A 2.3 kg battery rides inside a housing that is turned through a full circle, so it must be held on all four sides and from above. Please design one holder for it; 150 a year.

The battery stands on a steel floor: 151 mm wide (x), 94 mm long (y), 65 mm high. Datum is its centre on the floor. Two M5 tapped holes wait at (0, ±61.6). Foam pads go between battery and holder, squeezed to 4 mm on top and 2.6 mm at the sides; battery sizes vary a little.

Room: a wall and a charger stand at y = ±71, hoses at x = ±88, and blocks 25 mm high at x = ±78.5. The terminals are on the +y face, 62 mm left of centre, and must stay free. The battery is changed every few years, from the front. Damp air gets in.

One folded piece can hold all five sides: a cross of 2 mm S235 sheet, laser-cut and bent, with zinc plating against the damp.

Two legs, 50 mm wide, come down over the long sides, 49.6 mm from the centre. That is half the battery plus the squeezed foam. They end in ears 17 mm long on the floor, which stop 2.4 mm short of wall and charger. At this width the legs reach only 25 mm from the centre, far from the terminals.

Two wings, 36 mm wide, fold down 18 mm at the sides, 78.1 mm from the centre. They need not reach the floor: the battery's 23 N at a wing's tip gives 23 × 18/24 = 17 MPa at the bend.

The top lies 69 mm above the floor, so tightening the screws squeezes the upper foam to 4 mm. The screw holes are 6.5 mm, to forgive bending errors.

The part in FreeCAD (millimetres):

```python
"""Battery strap. Two legs hold the battery down, two wings hold it sideways."""

import FreeCAD as App
import Part
from FreeCAD import Vector

M5_CLEAR = 5.5
BATTERY = (151, 94, 65)
STRAP_W = 50
STRAP_T = 2
STRAP_BEND = 2
STRAP_EAR = 17
FOAM_FITTED = 4
BATTERY_PLAY = 2.6
STRAP_IN, STRAP_H = BATTERY[1] / 2 + BATTERY_PLAY, BATTERY[2] + FOAM_FITTED
WING_W, WING_H, WING_IN = 36, 18, BATTERY[0] / 2 + BATTERY_PLAY
STRAP_SCREW = STRAP_IN + STRAP_T + STRAP_EAR - 7


def folded(corners, outer, inner, width):
    """A symmetric strip of the strap along x, from the corners of its right half; outer and inner number the bent ones."""
    points = [Vector(x, -width / 2, z) for x, z in corners]
    half = Part.Face(Part.makePolygon(points + points[:1])).extrude(Vector(0, width, 0))
    for numbers, r in ((outer, STRAP_BEND + STRAP_T), (inner, STRAP_BEND)):
        bends = [Vector(corners[n][0], 0, corners[n][1]) for n in numbers]
        half = half.makeFillet(r, [e for e in half.Edges if any(e.CenterOfMass.distanceToPoint(b) < 0.001 for b in bends)])
    return half.fuse(half.mirror(Vector(0, 0, 0), Vector(1, 0, 0))).removeSplitter()


leg, wing, top = STRAP_IN + STRAP_T, WING_IN + STRAP_T, STRAP_H + STRAP_T
legs = folded([(0, STRAP_H), (STRAP_IN, STRAP_H), (STRAP_IN, 0), (leg + STRAP_EAR, 0), (leg + STRAP_EAR, STRAP_T), (leg, STRAP_T), (leg, top),
               (0, top)], (2, 6), (1, 5), STRAP_W)
legs.rotate(Vector(0, 0, 0), Vector(0, 0, 1), 90)
wings = folded([(0, STRAP_H), (WING_IN, STRAP_H), (WING_IN, top - WING_H), (wing, top - WING_H), (wing, top), (0, top)], (4,), (1,), WING_W)
p = legs.fuse(wings).removeSplitter()
for y in (-STRAP_SCREW, STRAP_SCREW):
    p = p.cut(Part.makeCylinder((M5_CLEAR + 1) / 2, STRAP_T + 2, Vector(0, y, -1)))

result = p
Part.show(result)
```
